The small electrics of a tracked robot go into a sealed plastic box. They should be mounted and wired on the bench, then dropped in together on this part.

From the box's centre, its inside is 254 × 124 mm. Four bosses with M4 threads, 9 mm high, stand at (±114, ±23). The lid's posts, 10 mm square, stand at (±123, ±58) over the full height.

To be carried, with screw spacing:
- contactor, foot 68 × 30 mm, two M4 at 56
- receiver, foot 20 × 70 mm, body 28 wide, two M4 at 58
- fuse and diode, feet 52 × 16 mm, two M4 at 40 each
- circuit board, 110 × 80 mm, four M3 at 100 × 70.

Feet are 5 mm thick and their screws 10 mm long. Fuse and diode both connect to the contactor. The vehicle shakes. 120 a year.

Everything must be screwed down from above, as nobody can reach under the part once it is in the box. So it is a flat plate of 2 mm 5052 aluminium with pressed-in fasteners: eight 5.4 mm holes take M4 clinch nuts, and four 4.2 mm holes take the board's standoffs. Screw tips stand 3 mm below the plate, well within the 9 mm under it.

The plate is 240 × 102 mm. Its width leaves 2 mm to the lid's posts on each side, so it drops straight in. Four 4.5 mm holes match the bosses.

The board fills the left half. The receiver stands beside it, 5 mm clear. The contactor is on the right, with fuse and diode along its two long sides, 17 mm away, so their links stay short. Laser cutting places all 16 holes in one pass. Inside a sealed box the aluminium can stay bare.

The part in build123d (millimetres):

```python
"""Electrics tray."""

from build123d import *

TRAY = 2
CLEAR = {3: 3.4, 4: 4.5, 6: 6.6, 8: 9, 10: 11}  # clearance holes
CLINCH = {4: (5.4, 7.9, 2), 6: (8.7, 11, 4)}  # self-clinching nuts: shank, body, height
TRAY_SIZE, TRAY_HOLES = (240, 102), [(x, y) for x in (-114, 114) for y in (-23, 23)]
CONTACTOR_AT, RECEIVER_AT, BOARD_AT, CONTROL_FUSE_AT, DIODE_AT = (76, 0), (24, 10), (-50, 0), (78, 40), (78, -40)
CONTACTOR_HOLES, RECEIVER_HOLES, BLOCK_HOLES = [(-28, 0), (28, 0)], [(0, -29), (0, 29)], [(-20, 0), (20, 0)]
STANDOFF = (4.2, 8)
BOARD_HOLES = [(x, y) for x in (-50, 50) for y in (-35, 35)]
PART_HOLES = [(at[0] + x, at[1] + y) for at, holes in ((CONTACTOR_AT, CONTACTOR_HOLES), (RECEIVER_AT, RECEIVER_HOLES),
              (CONTROL_FUSE_AT, BLOCK_HOLES), (DIODE_AT, BLOCK_HOLES)) for x, y in holes]
STANDOFF_HOLES = [(BOARD_AT[0] + x, BOARD_AT[1] + y) for x, y in BOARD_HOLES]

with BuildPart() as p:
    with BuildSketch():
        RectangleRounded(*TRAY_SIZE, 5)
        for holes, d in ((TRAY_HOLES, CLEAR[4]), (PART_HOLES, CLINCH[4][0]), (STANDOFF_HOLES, STANDOFF[0])):
            with Locations(holes):
                Circle(d / 2, mode=Mode.SUBTRACT)
    extrude(amount=TRAY)

result = p.part
```
